Please design the top surface of a drone's right inner wing panel, between the body and the outer wing. The panel is 1,002.8 mm long. Its chord is 635 mm at the root and 517 mm at the outer end, with a straight trailing edge square to the root. The section has NACA four-digit thickness of 13% and 3% camber.

The skin meets a lower skin edge to edge on the chord plane, with glue between. Spar tubes inside the wing carry the bending. Metal ribs, a foam liner and, along the nose, a plastic strip that backs the seam are bonded under the skin, and they lie 0.65 mm below the outer surface. Glass cloth is bonded on the inside of the foam.

Two M8 bolts with 13 mm heads are dropped in from above to hold a boom. From the root end they are 725.4 mm outboard, and 463.9 and 144.5 mm ahead of the trailing edge.

Air load at 3 g averages 1.1 kPa over the wing. It stands in sun and rain. Forty a year.

Tubes and ribs inside the wing carry the bending, so this skin has to hold the shape and pass air load to the foam and ribs. That allows a very thin sheet. I take 0.5 mm ASA, which stands up to sunlight, and leave 0.15 mm of the 0.65 mm for glue.

It is vacuum-formed, because one open surface from nose to trailing edge lifts straight off a simple tool, and 40 a year suit that. On its own it is floppy. The bonded foam, with the glass cloth on its inside, makes it stiff, so I add no beads or ribs that would spoil the airflow.

The edges are routed 0.08 mm short of the chord plane, half of the glue line shared with the lower skin. Two 15 mm holes pass the 13 mm bolt heads with about 1 mm all round. They are the only openings on top.

CAD program (FreeCAD, mm):

```python
"""Starboard inner upper skin.
The chord plane is z = 0, with z up. The root end lies at x = -286.6, the outer end at x = -1289.4 and the trailing edge at y = 530."""

import math
import FreeCAD as App
import Part
from FreeCAD import Vector

BUTT_GAP = 0.08
SKIRTS = {"pod": 8, "boom": 3}  # the wing's sections are closed 3 mm more than the first figure past the chord plane, before they are trimmed
SKIN = 0.5
ROOT_X = 286
JOINT_X = 1290
ROOT_LEAD, TRAIL_Y, SWEEP, INCIDENCE, WING_Z = -105, 530, 6.7, 1.6, 623
WING_FOIL = (0.13, 0.03)
TRAIL_EDGE = 0.6
JOINT_GAP = 0.6
BOOM_BOLTS = ((67, 653, 60), (386, 636, 45))  # y, z of the head's seat, length
BOOM_X = 1012
WING = App.Placement(Vector(0, 0, WING_Z), App.Rotation(Vector(1, 0, 0), -INCIDENCE))


def curve(points):
    spline = Part.BSplineCurve()
    spline.interpolate(Points=points, Parameters=[float(k) for k in range(len(points))])
    return spline.toShape()


def lead_y(x):
    return ROOT_LEAD + (x - ROOT_X) * math.tan(math.radians(SWEEP))


def foil_height(chord, foil, u):
    """NACA four-digit thickness on a parabolic camber line, at the share u of the chord."""
    half = 5 * foil[0] * (0.2969 * u ** 0.5 - 0.126 * u - 0.3516 * u ** 2 + 0.2843 * u ** 3 - 0.1036 * u ** 4)
    return chord * (4 * foil[1] * u * (1 - u) + half) + TRAIL_EDGE * u


def foil_side(lead, chord, foil, inset, end):
    """y and z of the upper surface of an aerofoil from its nose to y = end."""
    last = (end - lead) / chord
    points = [(lead + inset, 0)]
    for k in range(1, 19):
        u = last * (1 - math.cos(k * math.pi / 36))
        high, ahead, behind = (foil_height(chord, foil, v) for v in (u, u * 0.999, u * 1.001))
        turn = math.atan2(behind - ahead, chord * u * 0.002)
        points.append((lead + u * chord + inset * math.sin(turn), high - inset * math.cos(turn)))
    return points


def half_foil(x, points):
    """The upper surface of an aerofoil as a section at x, bevelled at its end and closed a little past its chord line."""
    row = [Vector(x, y, z) for y, z in points]
    under = -(SKIRTS["pod"] + 3)
    base = Part.makePolygon([row[-1], Vector(x, row[-1].y + 1.5 * abs(row[-1].z - under), under), Vector(x, row[0].y - 0.3, under), row[0]])
    return Part.Wire([curve(row), *base.Edges])


def wing_body(x0, x1, inset):
    """The wing above its chord plane between two stations, run out past the trailing edge."""
    return Part.makeLoft([half_foil(x, foil_side(lead_y(x), TRAIL_Y - lead_y(x), WING_FOIL, inset, TRAIL_Y + 8)) for x in (x0, x1)], True)


BOLT_YS = [WING.inverse().multVec(Vector(BOOM_X, y, z)).y for y, z, _ in BOOM_BOLTS]


def inner_windows():
    """Openings in the inner skin over the boom bolts."""
    return [Part.makeCylinder(15 / 2, 200, Vector(-BOOM_X, y, -100)) for y in BOLT_YS]


def wing_skin(x0, x1, back, windows):
    skin = wing_body(x0 - 5, x1 + 5, 0)
    skin = skin.common(Part.makeBox(x1 - x0, 700, 100, Vector(x0, back - 700, BUTT_GAP)))
    skin = skin.cut(wing_body(x0 - 10, x1 + 10, SKIN))
    skin = skin.mirror(Vector(0, 0, 0), Vector(1, 0, 0))
    for window in windows():
        skin = skin.cut(window)
    return skin


INNER_PANEL = (ROOT_X + JOINT_GAP, JOINT_X - JOINT_GAP, TRAIL_Y)

result = wing_skin(*INNER_PANEL, inner_windows)
Part.show(result)
```
